Small plastic gears in a toy gearbox need fixed pins to run on. Each toy has four, which makes 80,000 a year.

Take the gearbox's middle plane as datum. Two PA6 walls stand from 6 to 7.5 mm on either side, with bores of 1.96 mm in line. Each bore is sunk 0.5 mm from outside, at 3 mm diameter or more. Nothing may stand out beyond the walls, since another piece lies flat against one of them. Between the walls runs a gear with a 2.1 mm bore, 11.6 mm long, at about 320 rpm under full load, without grease.

When a child forces the output, the teeth load the gear with up to 55 N across the pin. The pin must not turn or creep out.

The shank is 2 mm across and 14 mm long, the distance between the floors of the two sunk seats. A head 2.8 mm wide and 0.5 mm thick lies in the seat on one side, so neither end stands out beyond the walls.

The bores are 0.04 mm tight. Plastic relaxes around a smooth pin, so the first millimetre under the head is knurled and bites into the wall. The tip has a 0.2 mm chamfer to find the far bore.

With 55 N spread between walls 12 mm apart, the moment is 55 x 12 / 8 = 83 N mm. On a 2 mm section that makes about 105 MPa, which cold-worked brass carries. Brass also runs well dry against plastic.

One blow upsets the head on a length of wire, and the knurl is rolled afterwards. At 80,000 a year this beats turning, which would cut the shank from stock as wide as the head.

The part in build123d (millimetres):

```python
"""Gear pin. Knurled under its head; the knurl isn't drawn.

z = 0 is the head's underside, 7 mm from the gearbox's middle plane, and the tip points to +z.
"""

from build123d import *

GRID = 15
HALF = GRID / 2
RUN = 0.2
GEAR_PIN_D, GEAR_PIN_L, GEAR_PIN_HEAD = 2, 14, 2.8


def outline(points, rounds=None):
    """A closed outline; rounds gives the radius at some of its corners, by their number."""
    with BuildSketch() as s:
        Polygon(*points, align=None)
        for k, radius in (rounds or {}).items():
            fillet(s.vertices().sort_by_distance(points[k])[0], radius)
    return s.sketch


def gear_pin_profile():
    r, head, top = GEAR_PIN_D / 2, GEAR_PIN_HEAD / 2, GEAR_PIN_L / 2 - HALF
    return [(0, top), (head, top), (head, 0), (r, 0), (r, GEAR_PIN_L - RUN), (r - RUN, GEAR_PIN_L), (0, GEAR_PIN_L)]


profile = gear_pin_profile()

with BuildPart() as p:
    revolve(Plane.XZ * outline(profile), axis=Axis.Z)

result = p.part
```
